This is the weather side of a double-glazed, top-hinged caravan window. Datum: the middle of the inner sheet's lower edge, on that sheet's outer face. Seen from the cabin, x is to the right and z up.

- Inner sheet: flat, 542 × 423.5 × 3 mm, cemented on all round.
- Still air: 12 mm or more over most of the area.
- Hinge rail: 570 mm long, channel 5 mm wide, from z = 437 to 453.5. Its outer wall's inside face is 2.2 mm toward the cabin. A key 2.5 mm wide, top at z = 448, stands 1.1 mm in from that wall and carries the window's 2 kg.
- Fittings: 7.4 mm pins at x = −106, −86, 86 and 106, z = 41, and at x = 228, z = 134 and 154. Outside, each pair has a flat cap, 44 × 16 mm, along the pair.
- Nothing more than 22 mm outside the datum face.
- −20 to 60 °C, sun, rain.
- 10,000 a year.

The sheet must be clear, light and weatherproof, and make its own air space, so I vacuum form it from 3 mm tinted acrylic and finish it on a router. I allow 2.8 mm after forming.

It has three levels. The land takes the cement. The dome rises 14 mm inside, so its outer face is 16.8 mm out. The rim steps 5 mm toward the cabin, which covers the inner sheet's edge and brings the top flange into the rail. Walls slope 33 and 38 degrees from upright and the least radius is 3 mm, so the sheet draws over the tool and releases.

At each pair of pins the dome steps back and leaves a flat bay for the cap, so the holes miss the air space. The holes are 8 mm, for play round the pins.

The flange hangs on the key by a groove 3 mm wide and 1.2 mm deep, which leaves 1.6 mm of sheet. At 566 mm wide, the skin has 2 mm at each end of the rail to grow.

The model, in FreeCAD:

```python
"""Outer skin, drawn as seen from outside, so x runs opposite to the brief's.

y is up from the skin's lower edge, 12 mm below the brief's datum; z is outward from the datum face.
"""

import math
import FreeCAD as App
import Part
from FreeCAD import Vector

PANE_W, PANE_H, PANE_R = 566, 464, 24
SKIN, FORMED = 3, 2.8  # both sheets, and what forming leaves of the outer one
TRAY_EDGE, TRAY_TOP, TRAY_R = 6, 441, 18
TRAY_STEP, TRAY_SLOPE = 5, 38
DOME_W, DOME_LOW, DOME_TOP, DOME_R = 498, 30, 424, 45
AIR_GAP, DOME_SLOPE = 14, 33
FORM_R = 3  # least radius of the forming tool
BAY_W, BAY_BACK, BAY_R, BAY_MOUTH_R = 54, 11.5, 7, 14
PANE_HOLE = 8  # room for the acrylic to grow round the caps' pins
GROOVE_Z, GROOVE_W, GROOVE_DEEP, GROOVE_R = 458.5, 3, 1.2, 0.5  # the pane hangs by this groove on the rail's key
LATCH_X, LATCH_Z = 96, 53
STAY_X, STAY_Z = 228, 156
PITCH = 20
SCREWS = [(-PITCH / 2, 0), (PITCH / 2, 0)]
FIXINGS = [(-LATCH_X, LATCH_Z, 0), (LATCH_X, LATCH_Z, 0), (STAY_X, STAY_Z, 90)]  # x, z, angle
HOLES = [(x + u * math.cos(math.radians(a)), z + u * math.sin(math.radians(a))) for x, z, a in FIXINGS for u, _ in SCREWS]


def turns(corners):
    """The centre and radius of each corner's rounding, and the directions into and out of the corner."""
    points = [Vector(x, y, 0) for x, y, _ in corners]
    found = []
    for i, point in enumerate(points):
        radius = corners[i][2]
        along = (point - points[i - 1]).normalize()
        ahead = (points[(i + 1) % len(points)] - point).normalize()
        found.append((point + (ahead - along) * radius, radius, along, ahead))
    return found


def rounded(height, inset, corners):
    """A closed outline at a height, inset from the one through square corners (x, y, radius), counterclockwise."""
    arcs = []
    for centre, radius, along, ahead in turns(corners):
        centre = centre + Vector(0, 0, height)
        r = radius - inset * along.cross(ahead).z
        middle = centre + (along - ahead) * (r / math.sqrt(2))
        arcs.append(Part.Arc(centre - ahead * r, middle, centre + along * r))
    edges = []
    for arc, after in zip(arcs, arcs[1:] + arcs[:1]):
        edges += [arc.toShape(), Part.LineSegment(arc.EndPoint, after.StartPoint).toShape()]
    return Part.Wire(edges)


def plate(height, inset, corners):
    """Flat sheet within an outline."""
    return Part.Face(rounded(height, inset, corners)).extrude(Vector(0, 0, FORMED))


def step(low, rise, slope, corners):
    """The sheet's sloping wall round an outline, in pieces, then the opening at its foot and the plate at its brim."""
    lean = math.radians(slope)
    tangent = math.tan(math.radians(45 - slope / 2))
    foot = Vector(-(FORM_R + FORMED) * tangent, 0, low + FORM_R + FORMED)
    brim = Vector(rise * math.tan(lean) + FORM_R * tangent, 0, low + rise - FORM_R)

    # section of the wall: x runs inward from the outline
    flat = Vector(0, 0, 1)
    steep = Vector(-math.cos(lean), 0, math.sin(lean))
    middle = (flat + steep).normalize()
    foot_in, brim_in, brim_out, foot_out = [
        Part.Arc(centre + flat * r, centre + middle * r, centre + steep * r)
        for centre, r in [(foot, -FORM_R - FORMED), (brim, FORM_R), (brim, FORM_R + FORMED), (foot, -FORM_R)]
    ]
    outline = [
        foot_in, Part.LineSegment(foot_in.EndPoint, brim_in.EndPoint),
        brim_in, Part.LineSegment(brim_in.StartPoint, brim_out.StartPoint),
        brim_out, Part.LineSegment(brim_out.EndPoint, foot_out.EndPoint),
        foot_out, Part.LineSegment(foot_out.StartPoint, foot_in.StartPoint),
    ]
    section = Part.Face(Part.Wire([curve.toShape() for curve in outline]))

    walls = []
    rounds = turns(corners)
    for i, (centre, radius, along, ahead) in enumerate(rounds):
        start = centre - ahead * radius
        last_centre, last_radius, last_along, _ = rounds[i - 1]
        last_end = last_centre + last_along * last_radius
        angle = math.degrees(math.atan2(along.y, along.x)) + 90
        placed = section.rotated(Vector(0, 0, 0), Vector(0, 0, 1), angle).translated(start)
        walls.append(placed.extrude(last_end - start))
        walls.append(placed.revolve(centre, along.cross(ahead), 90))
    return walls, plate(low, foot.x, corners), plate(low + rise, brim.x, corners)


half, bay = DOME_W / 2, BAY_W / 2
bays = [(-half, STAY_Z + bay, BAY_MOUTH_R), (BAY_BACK - STAY_X, STAY_Z + bay, BAY_R),
        (BAY_BACK - STAY_X, STAY_Z - bay, BAY_R), (-half, STAY_Z - bay, BAY_MOUTH_R), (-half, DOME_LOW, DOME_R)]
for x in (-LATCH_X, LATCH_X):
    bays += [(x - bay, DOME_LOW, BAY_MOUTH_R), (x - bay, LATCH_Z + BAY_BACK, BAY_R),
             (x + bay, LATCH_Z + BAY_BACK, BAY_R), (x + bay, DOME_LOW, BAY_MOUTH_R)]

side = PANE_W / 2 - TRAY_EDGE
tray = [(side, TRAY_EDGE, TRAY_R), (side, TRAY_TOP, TRAY_R), (-side, TRAY_TOP, TRAY_R), (-side, TRAY_EDGE, TRAY_R)]
dome = [(half, DOME_LOW, DOME_R), (half, DOME_TOP, DOME_R), (-half, DOME_TOP, DOME_R)] + bays

# The land is z = 0 on the cabin side.
tray_walls, tray_opening, land = step(-TRAY_STEP, TRAY_STEP, TRAY_SLOPE, tray)
dome_walls, dome_opening, top = step(0, AIR_GAP, DOME_SLOPE, dome)

DEPTH = TRAY_STEP + AIR_GAP + 2 * SKIN

pane = Part.makeBox(PANE_W, PANE_H, FORMED, Vector(-PANE_W / 2, 0, -TRAY_STEP))
lower = [e for e in pane.Edges if e.BoundBox.ZLength > 1 and e.BoundBox.YMax < 1]
flange = pane.makeFillet(PANE_R, lower).cut(tray_opening)
skin = flange.multiFuse([land.cut(dome_opening), top] + tray_walls + dome_walls)

holes = [Part.makeCylinder(PANE_HOLE / 2, DEPTH, Vector(-x, z, -TRAY_STEP)) for x, z in HOLES]

groove = Part.makeBox(2 * PANE_W, GROOVE_W, 2 * GROOVE_DEEP,
                      Vector(-PANE_W, GROOVE_Z - GROOVE_W / 2, FORMED - TRAY_STEP - GROOVE_DEEP))
groove = groove.makeFillet(GROOVE_R, [e for e in groove.Edges if e.BoundBox.XLength > PANE_W])

result = skin.cut(holes).cut(groove)
Part.show(result)
```
